An 8 W network chip on a circuit board passes its heat through a soft pad, 20 mm square, into a plate that spreads it to a block of fins. Take the chip's centre as datum. The fins' soldered foot is 47 mm long, from 23 ahead to 24 behind, and 66.3 wide, reaching 34 to one side and 32.3 to the other. The plate may reach 35 mm to each side, 30 ahead and 26 behind. Between pad and fins 1.5 mm of height is available. Four bought steel standoffs, 18 mm ahead and behind and 16.5 to each side, pull the plate onto the chip with 10.5 N each. They have a hexagon head 4.8 across flats and 0.5 high, a neck of 3.3, 0.55 long, and a body of 4.2, and the fins' foot lies over them. Air reaches 65 °C. Quantity: 100,000 a year.

Heat has to spread from 20 mm to 66 mm within 1.5 mm of height, so conductivity decides the material. Copper at 1.2 mm spreads as well as about 2.1 mm of aluminium, which would not fit.

The plate is 48.5 x 68 with corner radii of 1, just larger than the fins' foot. It is pierced and blanked flat in one stroke and nickel-plated against tarnish.

The standoffs are clinched in, because anything proud of the top would lift the fins off their solder. Each goes through a hole of 4.22, and its hexagon head is pressed in flush from the fin side. The copper flows into the neck and locks it, and the hexagon stops it turning when a screw is driven from the other end. The pull of 10.5 N draws the head into the plate, not out of it. The holes stand well inside the edges, so pressing does not bulge them.

CAD program (CadQuery, mm):

```python
"""Sink base. The chip's centre is at x = 81, y = 0, and x runs backward; z counts up from the plate's underside, which lies on the pad."""

import math

import cadquery as cq

BASE_X, BASE_L, BASE_W, BASE_T, BASE_R = 57, 48.5, 68, 1.2, 1
CHIP_X = 81
POST_SPAN = 36
POST_Y = 16.5
POST_HEX, POST_HEAD, POST_NECK, POST_NECK_L, CLINCH_HOLE = 4.8, 0.5, 3.3, 0.55, 4.22  # self-clinching standoff M2.5 x 6
POSTS = [(CHIP_X + i * POST_SPAN / 2, j * POST_Y) for j in (-1, 1) for i in (-1, 1)]

base = (
    cq.Workplane("XY")
    .moveTo(BASE_X + BASE_L / 2, 0)
    .rect(BASE_L, BASE_W)
    .extrude(BASE_T)
    .edges("|Z")
    .fillet(BASE_R)
)

# each standoff's head is pressed in flush, and drives the copper into its neck
base = (
    base.faces(">Z")
    .workplane(origin=(0, 0, BASE_T))
    .pushPoints(POSTS)
    .polygon(6, POST_HEX / math.cos(math.pi / 6))
    .cutBlind(-POST_HEAD)
    .pushPoints(POSTS)
    .hole(POST_NECK)
)

# the clinch hole stays open below the neck
result = (
    base.copyWorkplane(cq.Workplane("XY"))
    .pushPoints(POSTS)
    .circle(CLINCH_HOLE / 2)
    .cutBlind(BASE_T - POST_HEAD - POST_NECK_L)
)
```
